First link of a SCARA arm; the elbow axis lies 325 mm from the shoulder axis. Heights count from the arm's foot.

- Shoulder reducer: 90 mm output ring, top face at 190, eight M4 on an 80 mm circle, screwed from above. The base ends at 173.
- Shoulder cap: 104 mm across, 2 mm thick, over the heads of those screws; four M3 on a 93 mm circle.
- Elbow reducer: 70 mm spigot, foot at 225, eight M4 on a 62 mm circle, screwed from below. The outer arm turns at 244.
- Shoulder stop: rubber on the base, radii 70 to 110 (the anvil behind it ends at 100), heights 151 to 171, its faces 37° either side of the rear. Contact at ±135°, 12 kN.
- Elbow stop: an anvil toward the shoulder, radii 50 to 93, 10° wide, top at 242, 10 kN.
- Conduit gland 148 mm behind the shoulder, its top 36 mm across at 174; clear it up to ±146°.

Static load: 70 N m bending, 24 N m twist. Indoors, 100 a year.

One piece has to join two reducers at different heights and carry both stops. I cast it in sand from A356: 100 a year pay for a pattern, not for a die.

Its body rises in a long S, from 174-208 at the shoulder to 186-232 at the elbow. It tapers from 62 to 54 mm radius, which clears the conduit. Walls are 6.5 mm at their lower edge and 7 mm at the roof, and the underside is open, so the pockets need no core. An open channel twists easily, so 5 mm ribs zigzag between its sides.

The shoulder's ring enters a 90 mm bore, with 16 mm of metal above it for the screws. The elbow's spigot sits in a 70 mm seat on a 12 mm web. Seat, elbow top and anvil are milled in one set-up.

The shoulder's lug is 16° wide, since 180 - 135 - 37 = 8° a side. It reaches down to 154.5. With 12 kN on it, its root sees about 50 MPa.

The model, in build123d:

```python
"""Inner arm."""

import math
from build123d import *

LINK_1 = 325
DRAFT, CAST_R = 1, 3
STEP_H = 151
SHOULDER_LUG = ((70, 100), 8)
SHOULDER_LUG_GAP = 3.5
ELBOW_LUG = ((50, 93), 5)
ELBOW_BUFFER_T = 10
LUG_STOCK = 2
SPLINE_D = 70
SPLINE_PCD = 62
RING_D = 90
RING_PCD = 80
REDUCER_H = 28
REDUCER_1_Z, REDUCER_2_Z = 162, 225
ARM1_R, ARM1_LOW, ARM1_HIGH, ARM1_WALL, ARM1_EDGE = (62, 54), (174, 186), (208, 232), 7, 4
ARM1_RISE_LOW, ARM1_RISE_HIGH = (105, 215), (85, 235)
ARM1_HOLLOW, ARM1_BULKHEAD, ARM1_BAYS, RIB_T, ELBOW_WEB_Z = 103, 248, 3, 5, 213
CAP_D, CAP_T, CAP_PCD = 104, 2, 93
ADD, CUT, COMMON = Mode.ADD, Mode.SUBTRACT, Mode.INTERSECT
UP = (0, 0, 1)
DOWN = (0, 0, -1)
EAST = (1, 0, 0)
NORTH = (0, 1, 0)
STANDING, HANGING = (Align.CENTER, Align.CENTER, Align.MIN), (Align.CENTER, Align.CENTER, Align.MAX)
ALONG_Y = Plane.XZ  # its x, y, z are the piece's x, z, -y
PITCH = {3: 0.5, 4: 0.7, 5: 0.8, 6: 1, 8: 1.25, 10: 1.5, 12: 1.75}
CLEARANCE = {3: 3.4, 4: 4.5, 5: 5.5, 6: 6.6, 8: 9}
COUNTERBORE = {3: 6, 4: 8, 5: 10, 6: 11, 8: 14}


def polar(r, angle, centre=(0, 0)):
    return centre[0] + r * math.cos(math.radians(angle)), centre[1] + r * math.sin(math.radians(angle))


def ring(d, count, first=0, centre=(0, 0)):
    return [polar(d / 2, first + 360 * k / count, centre) for k in range(count)]


def spots(points, level, out=UP):
    """Places on a face that looks along out and lies at that level; the points are in the other two coordinates."""
    axis = [abs(v) for v in out].index(1)
    return [Plane(origin=(*p[:axis], level, *p[axis:]), x_dir=NORTH if axis == 0 else EAST, z_dir=out).location for p in map(tuple, points)]


def disc(d, z0, z1, at=((0, 0),), mode=ADD, on=Plane.XY):
    with Locations(*[on.location * Pos(x, y, z0) for x, y in at]):
        Cylinder(d / 2, z1 - z0, align=STANDING, mode=mode)


def block(x0, x1, y0, y1, z0, z1, r=0, mode=ADD, on=Plane.XY, taper=0):
    with BuildSketch(on.offset(z0)) as plan, Locations(((x0 + x1) / 2, (y0 + y1) / 2)):
        RectangleRounded(abs(x1 - x0), abs(y1 - y0), r) if r else Rectangle(abs(x1 - x0), abs(y1 - y0))
    extrude(plan.sketch, amount=z1 - z0, taper=taper, mode=mode)


def prism(points, z0, z1, on=Plane.XY, mode=ADD, rounds=()):
    """An outline drawn through from z0 to z1; rounds: (corner, radius)."""
    with BuildSketch(on.offset(z0)) as plan:
        Polygon(*points, align=None)
        for corner, r in rounds:
            fillet(plan.vertices().sort_by_distance(corner)[0], r)
    extrude(plan.sketch, amount=z1 - z0, dir=on.z_dir, mode=mode)


def drilled(places, d, depth):
    with Locations(*places):
        Cylinder(d / 2, depth, align=HANGING, mode=CUT)


def tapped(places, m, depth):
    """A blind thread, with its core hole two pitches deeper."""
    drilled(places, m, depth)
    drilled(places, 6.8 if m == 8 else m - PITCH[m], depth + 2 * PITCH[m])


def counterbored(places, m, depth, head):
    drilled(places, CLEARANCE[m], depth)
    drilled(places, COUNTERBORE[m], head)


def lead_in(places, d, size=0.5):
    with Locations(*places):
        Cone(d / 2 - size, d / 2 + size, 2 * size, align=HANGING, mode=CUT)


def link_plan(radii, length, z, inset=0, start=0):
    """Two round ends joined by their tangents."""
    r0, r1 = radii[0] - inset, radii[1] - inset
    angle = math.degrees(math.acos((r0 - r1) / length))
    first, last = (start, 0), (start + length, 0)
    with BuildSketch(Plane.XY.offset(z)) as plan:
        with BuildLine():
            ThreePointArc(polar(r0, angle, first), polar(r0, 180, first), polar(r0, -angle, first))
            Line(polar(r0, -angle, first), polar(r1, -angle, last))
            ThreePointArc(polar(r1, -angle, last), polar(r1, 0, last), polar(r1, angle, last))
            Line(polar(r1, angle, last), polar(r0, angle, first))
        make_face()
    return plan.sketch


def lug_plan(lug, turn=0, centre=(0, 0)):
    """The outline of a stop's lug or anvil; its flanks point at the joint's axis."""
    (inner, outer), half = lug
    return [polar(r, turn + side * half, centre) for r, side in ((inner, -1), (outer, -1), (outer, 1), (inner, 1))]


def cast_lug(points, tip, root, stock=0):
    """A lug as cast: it widens from its tip to its root."""
    with BuildSketch(Plane.XY.offset(tip + math.copysign(stock, tip - root))) as plan:
        Polygon(*points, align=None)
        offset(amount=stock) if stock else fillet(plan.vertices(), 1.5)
    extrude(plan.sketch, amount=abs(root - tip) + stock, dir=UP if root > tip else DOWN, taper=-DRAFT)


ELBOW_AT = (LINK_1, 0)
SPLINE_HOLES, RING_HOLES = ring(SPLINE_PCD, 8, 22.5), ring(RING_PCD, 8, 22.5)
ELBOW_ANVIL = lug_plan(ELBOW_LUG, 180, ELBOW_AT)
ELBOW_ANVIL_Z = ARM1_HIGH[1] + ELBOW_BUFFER_T


def inner_arm_side(low, high, mode=COMMON):
    """Trims to the side view: level at the shoulder, rising in a long S to the elbow."""
    knees = [(ARM1_RISE_LOW[0], low[0]), (ARM1_RISE_LOW[1], low[1]), (ARM1_RISE_HIGH[1], high[1]), (ARM1_RISE_HIGH[0], high[0])]
    rounds = [(knee, 200) for knee in (knees if low[0] != low[1] else knees[2:])]
    prism([(-100, low[0]), *knees[:2], (LINK_1 + 100, low[1]), (LINK_1 + 100, high[1]), *knees[2:], (-100, high[0])], -100, 100, ALONG_Y, mode, rounds)


def inner_arm_outside():
    with BuildPart() as body:
        extrude(link_plan(ARM1_R, LINK_1, ARM1_LOW[0] - 5), amount=70, taper=DRAFT)
        inner_arm_side(ARM1_LOW, ARM1_HIGH)
        crown = [face for face in body.faces() if face.normal_at().Z > 0.9]
        rim = [edge for face in crown for edge in face.edges() if sum(edge in other.edges() for other in crown) == 1]
        fillet(rim, ARM1_EDGE)
        cast_lug(lug_plan(SHOULDER_LUG), STEP_H + SHOULDER_LUG_GAP, ARM1_LOW[0] + 1)
        fillet(body.new_edges, CAST_R)
    return body.part


def rib_node(k, side):
    """Where the middle of a rib meets a side wall."""
    x = ARM1_HOLLOW + k * (ARM1_BULKHEAD - ARM1_HOLLOW) / ARM1_BAYS
    return x, side * (ARM1_R[0] - (ARM1_R[0] - ARM1_R[1]) * x / LINK_1 - ARM1_WALL + 0.5 + RIB_T / 2)


ZIGZAG = [rib_node(0, 1), *(rib_node(k, -(-1) ** k) for k in range(ARM1_BAYS + 1)), rib_node(ARM1_BAYS, (-1) ** ARM1_BAYS)]


def inner_arm_hollow():
    """The pockets in its underside; the ribs between them zigzag, so that the open section doesn't twist"""
    low = ARM1_LOW[0] - 4
    with BuildPart() as room:
        extrude(link_plan(ARM1_R, LINK_1, low, ARM1_WALL - 0.5), amount=62, taper=1.5)
        block(-100, ARM1_BULKHEAD, -100, 100, low, 250, mode=CUT)
        block(ARM1_BULKHEAD, LINK_1 + 100, -100, 100, ELBOW_WEB_Z, 250, mode=CUT)
        prism([(ARM1_BULKHEAD, low), (ARM1_BULKHEAD + RIB_T / 2, low), (ARM1_BULKHEAD + RIB_T / 2 + 1.5, 230), (ARM1_BULKHEAD, 230)], -100, 100, ALONG_Y, CUT)
        fillet([edge for edge in room.edges() if edge.bounding_box().size.Z > 20 and edge.center().X < ARM1_BULKHEAD + RIB_T], 2 * CAST_R)
        for k in range(ARM1_BAYS + 1):
            with BuildSketch(Plane.XY.offset(low)) as pocket:
                Polygon(*ZIGZAG[k:k + 3][::(-1) ** k], align=None)
                offset(amount=-RIB_T / 2, kind=Kind.INTERSECTION)
                fillet(pocket.vertices(), 2 * CAST_R)
            extrude(pocket.sketch, amount=62, dir=UP, taper=1.5)
        inner_arm_side((160, 160), [z - ARM1_WALL for z in ARM1_HIGH])
        roofs = [face for face in room.faces() if face.normal_at().Z > 0.9]
        fillet([edge for face in roofs for edge in face.edges() if sum(edge in other.edges() for other in roofs) == 1], CAST_R)
    return room.part


ring_top, cap_z = REDUCER_1_Z + REDUCER_H, ARM1_HIGH[0] - CAP_T
with BuildPart() as arm:
    add(inner_arm_outside())
    add(inner_arm_hollow(), mode=CUT)
    # shoulder: seat of the flexspline, under a cap
    disc(RING_D, ARM1_LOW[0], ring_top, mode=CUT)
    lead_in(spots([(0, 0)], ARM1_LOW[0], DOWN), RING_D)
    disc(CAP_D + 1, cap_z, ARM1_HIGH[0], mode=CUT)
    counterbored(spots(RING_HOLES, cap_z), 4, cap_z - ring_top, 4.5)
    tapped(spots(ring(CAP_PCD, 4), cap_z), 3, 8)
    # elbow: its top, the anvil and the seat of the circular spline are milled together
    cast_lug(ELBOW_ANVIL, ARM1_HIGH[1] - LUG_STOCK, ARM1_HIGH[1] - ARM1_EDGE, LUG_STOCK)
    prism(ELBOW_ANVIL, ARM1_HIGH[1], ELBOW_ANVIL_Z)
    disc(SPLINE_D, REDUCER_2_Z, ARM1_HIGH[1], [ELBOW_AT], CUT)
    lead_in(spots([ELBOW_AT], ARM1_HIGH[1]), SPLINE_D)
    counterbored(spots([(x + LINK_1, y) for x, y in SPLINE_HOLES], ELBOW_WEB_Z, DOWN), 4, REDUCER_2_Z - ELBOW_WEB_Z, 1.5)

result = arm.part
```
